A small toy tank shows two headlights through openings in its pointed nose. This part closes both openings and lets the light out.

Datum: x from the centreline, heights from the hull's top rim.

- Each half of the nose sweeps back 22° and leans back 9° towards the floor. Its wall is 2.1 mm thick.
- The openings run from x = 14.5 to 26.6 on each side and are open at the rim. They are 2.7 mm deep outboard of x = 19, and 1.0 to 1.3 mm deep inboard of x = 17.5.
- Ledges at x = ±9 have their tops 2.65 mm below the rim. A finger on each leaves 1.1 mm behind the wall at its foot.
- The deck covers the nose. Two ribs under it, at x = ±12, end 0.05 mm above the rim, and a lip on each reaches 1.2 mm below the rim, 1.3 mm behind the wall.
- Lamps of 3 mm stand at x = ±22, 2.4 mm below the rim, their tips 4.2 mm behind the nose's front.
- It goes in from above, and only fingers touch it.
- 100,000 a year.

The part must be clear and carries almost no load, so I mould it in polystyrene, which is cheap and bright. Its brittleness matters little in a piece that the nose wall frames.

Two loose lenses would each need glue close to a visible face. Instead one bar, 1.0 mm thick and 2.6 mm high, runs behind the nose and joins both windows. It drops on the ledges, between wall and fingers, and the deck traps it from above.

The windows follow the stepped openings with 0.1 mm of play and come forward until they are flush with the nose. The bar stops at x = ±25.5, a little short of the windows' outer ends. Each window has a gate on the bar's top edge behind it, at x = ±20, where the deck hides its mark. With the bar the windows are 3.1 mm thick; a single gate would have to pack at least one of them through the bar, which freezes first and leaves sinks.

The model, in FreeCAD:

```python
"""Headlight lens. One clear bar behind the nose, with a window that stands out at each corner.
The nose points to -y, and z = 0 is the ground, 31 mm below the hull's rim."""

import math
import FreeCAD as App
import Part
from FreeCAD import Vector

WALL = 1.4
DRAFT = 1.0
FLOOR_Z, SEAM_Z, TUB_X = 5.6, 31, 29.5
TUB_OUTLINE = [(0, -63), (27.3, -52), (TUB_X, -48.8), (TUB_X, 51.7), (27, 57.7), (23.2, 62), (0, 62)]
TUB_RAKES = [9, 8, DRAFT, 9, 12, 15]  # of each side, in degrees
LENS_X, LENS_STEP_X, LENS_Z, LENS_TAIL_Z = (14.5, 26.6), 19, 28.3, 30
LENS_BAR = 1.0
Z = Vector(0, 0, 1)


def both(points):
    """The points of the left half and their twins on the right, in order round the outline."""
    return [*points, *[(-p[0], *p[1:]) for p in reversed(points) if p[0]]]


def face_of(corners):
    return Part.Face(Part.makePolygon([*corners, corners[0]]))


def prism(outline, start, end, drafts, inset=0):
    """A polygon drawn at height `start` and extruded to `end`. Its sides lean in by `drafts`, one angle for each side.
    The outline runs counterclockwise."""
    points = [Vector(x, y, 0) for x, y in outline]
    normals = [Z.cross(b - a).normalize() for a, b in zip(points, points[1:] + points[:1])]

    def ring(height):
        moves = [inset + abs(height - start) * math.tan(math.radians(d)) for d in drafts]
        corners = []
        for k, p in enumerate(points):
            m, n, u, v = normals[k - 1], normals[k], moves[k - 1], moves[k]
            area = m.cross(n).z
            corners.append(Vector(p.x + (u * n.y - v * m.y) / area, p.y + (v * m.x - u * n.x) / area, height))
        return corners

    a, b = ring(start), ring(end)
    facets = [a, b, *[(a[k - 1], a[k], b[k], b[k - 1]) for k in range(len(a))]]
    return Part.makeSolid(Part.Shell([face_of(corners) for corners in facets]))


def pair(shape):
    return [shape, shape.mirror(Vector(0, 0, 0), Vector(1, 0, 0))]


def tub_body(inset=0, proud=0):
    outline = both(TUB_OUTLINE[:-1])
    return prism(outline, SEAM_Z, FLOOR_Z + inset, TUB_RAKES + TUB_RAKES[-2::-1], inset - proud)


def lens_window(play=0):
    """The outline of a headlight as seen from the front."""
    x0, x1 = LENS_X[0] + play, LENS_X[1] - play
    return [(x0, SEAM_Z), (x0 + 0.1, LENS_TAIL_Z + play), (LENS_STEP_X - 1.5 + play, LENS_TAIL_Z - 0.3 + play), (LENS_STEP_X + play, LENS_Z + play), (x1 - 0.1, LENS_Z + play), (x1, SEAM_Z)]


span_x, span_z = LENS_X[1] - 0.2, LENS_Z + 0.1
span = Part.makeBox(2 * span_x, 70 - 49.5, SEAM_Z - span_z, Vector(-span_x, -70, span_z))

bar = tub_body(WALL + 0.05).cut(tub_body(WALL + 0.05 + LENS_BAR))
bar = bar.common(span).common(Part.makeBox(51, 70, 40, Vector(-25.5, -70, 0)))

window = face_of([Vector(x, -49.5, z) for x, z in lens_window(0.1)]).extrude(Vector(0, 49.5 - 70, 0))
window = tub_body(proud=0.7).cut(tub_body(WALL + 0.5)).common(window).common(span)

lens = bar.multiFuse(pair(window)).removeSplitter()

result = lens
Part.show(result)
```
